A drone's rotor arm rises outward at 6 degrees, yet its motor must stand upright. This part goes between the arm's flat top and the motor's flat base.

Datum: the motor's axis, with x pointing outward along the arm.
- Motor base: 66 mm across, four M4 threads 11 mm deep on a 40 mm circle, at 45 degrees to x.
- Four M4 x 16 screws come up from inside the arm, parallel to the motor's axis. Their heads bear 3.0 mm below the arm's top. Each needs at least 5 mm of thread in the motor.
- Three motor leads with their plugs pass down through a 16 x 8 mm slot, long side across the arm, centred at x = -19.
- The arm's top is a 56 mm disc here.
- Loads: 115 N of thrust, 4 N m of torque.
- Outdoors, wet with spray. 400 needed yearly.

The screws settle the thickness. At the inner pair of holes the wedge is 1.5 mm thicker than on the axis. With 3.0 mm under the heads and 5 mm of thread, a 16 mm screw allows at most 6.5 mm on the axis. I take 6.0 mm, which leaves about 5.5 mm of thread at the inner pair and 8.5 mm at the outer, short of the threads' 11 mm depth.

At 54 mm diameter the disc stays inside the arm's top. It tapers from 8.9 mm at the inner edge to 3.2 mm at the outer, so no edge is thin enough to bend under the screws.

A 24 mm bore takes out idle metal. It leaves 3 mm to the lead slot and 5.7 mm to the 4.5 mm screw holes.

It is milled from 6061: top, outline and holes in one set-up, then the slope on an angle plate. The angle is what matters, and a cut face holds it well.

CAD program (CadQuery, mm):

```python
"""Motor wedge. Stands the motor upright on the rising arm; its top is z = 0."""

import math
import cadquery as cq

CLEAR = {3: 3.4, 4: 4.5, 5: 5.5, 6: 6.6}  # clearance holes
FRAME_Z = 464
CORNER_R = 223
CORNERS = (45, 135, 225, 315)
ARM_Z = 45
ARM_RISE = 6
MOTOR_R = 650
MOUNT_H = 34
WEDGE_D = 54
WEDGE_BORE = 24
PHASE_SLOT, PHASE_X = (16, 8), -19  # way for the motor's leads and their plugs
MOTOR_Z = 577
MOTOR_PCD = 40


def sin(a):
    return math.sin(math.radians(a))


def cos(a):
    return math.cos(math.radians(a))


def tan(a):
    return math.tan(math.radians(a))


def turned(point, angle, about=(0, 0)):
    return (about[0] + point[0] * cos(angle) - point[1] * sin(angle), about[1] + point[0] * sin(angle) + point[1] * cos(angle))


def ring_of(diameter):
    return [turned((diameter / 2, 0), a) for a in CORNERS]


WEDGE_T = MOTOR_Z - FRAME_Z - ARM_Z - (MOTOR_R - CORNER_R) * tan(ARM_RISE) - MOUNT_H / 2 / cos(ARM_RISE)

arm_top = cq.Plane(
    origin=(0, 0, -WEDGE_T),
    xDir=(cos(ARM_RISE), 0, sin(ARM_RISE)),
    normal=(-sin(ARM_RISE), 0, cos(ARM_RISE)),
)
below = cq.Workplane(arm_top).rect(2 * WEDGE_D, 2 * WEDGE_D).extrude(-2 * WEDGE_T)

wedge = (
    cq.Workplane("XY")
    .circle(WEDGE_D / 2)
    .circle(WEDGE_BORE / 2)
    .extrude(-2 * WEDGE_T)
    .cut(below)
    .pushPoints([(PHASE_X, 0)])
    .slot2D(*PHASE_SLOT, angle=90)
    .cutBlind(-2 * WEDGE_T)
    .pushPoints(ring_of(MOTOR_PCD))
    .circle(CLEAR[4] / 2)
    .cutBlind(-2 * WEDGE_T)
)

result = wedge
```
